Design the right arm of a flat toy robot, ending in an open gripping hand that reads as a claw from across a room. All positions are from its pivot, a fixed pin with an 8.2 mm journal and two sprung pads that brake the arm when an 8.5 mm hole holds them in.

The arm lies in a slot 1.2 mm deep behind the body, whose edge is 17.5 mm outboard. It swings from 40° to 150° from hanging, past a leg whose 10 mm radius root is centred 40 mm below the pivot. Reach is limited to 90 mm. The brake gives at least 1 mN·m. Children push the hand sideways with up to 5 N. Yearly need is 20,000, with print on one face.

The hand has to be recognised by its outline, so the gap between the fingers matters most. It is 15 mm deep from the shorter fingertip, has a rounded base, and opens to about 14 mm where the tips begin to round off. One finger ends 69 mm from the pivot and the other at 65 mm. Both tips are rounded at 2.8 mm, which leaves almost no flat and no sharp corner.

I cut it from 1 mm printed card with a steel-rule die, eye and outline together. The shank is 20 mm wide with a half-round root. That leaves 5.75 mm beside the 8.5 mm eye, which hardly bends: a 5 N push at the fingertip overcomes the brake and turns the arm until it meets the leg's root, about 35 mm out. There the shank takes 5 × (69 − 35) / 66.7 = 2.5 MPa. The long finger takes more, at its root 10 mm wide and 19 mm from the tip: 5 × 19 / 16.7 = 5.7 MPa.

The arm weighs about 1 g, centred some 29 mm out. Held level it needs 0.3 mN·m, well under the weakest brake.

The model, in CadQuery:

```python
"""Claw arm."""

import cadquery as cq

CARD = 1
EYE_D = 8.5  # the hole for the pin
LIMB_HALF = 10
CLAW_OUTLINE = [
    (-LIMB_HALF, -39, 10),  # wrist
    (-13, -48, 15),
    (-12.5, -69, 2.8),  # long finger
    (-7, -69, 2.8),
    (-3, -50, 3.2),  # gape
    (2.5, -50, 3.2),
    (8.5, -65, 2.8),  # short finger
    (13.5, -65, 2.8),
    (13, -52, 20),
    (LIMB_HALF, -40, 20),
]

card = (
    cq.Workplane("XY")
    .moveTo(LIMB_HALF, 0)
    .threePointArc((0, LIMB_HALF), (-LIMB_HALF, 0))  # half round about the pivot
)
for x, y, _ in CLAW_OUTLINE:
    card = card.lineTo(x, y)
card = card.close().extrude(CARD)

# a radius of its own at each corner
for x, y, radius in CLAW_OUTLINE:
    corner = cq.selectors.NearestToPointSelector((x, y, CARD / 2))
    card = card.edges("|Z").edges(corner).fillet(radius)

result = card.faces(">Z").workplane(origin=(0, 0, 0)).hole(EYE_D)
```
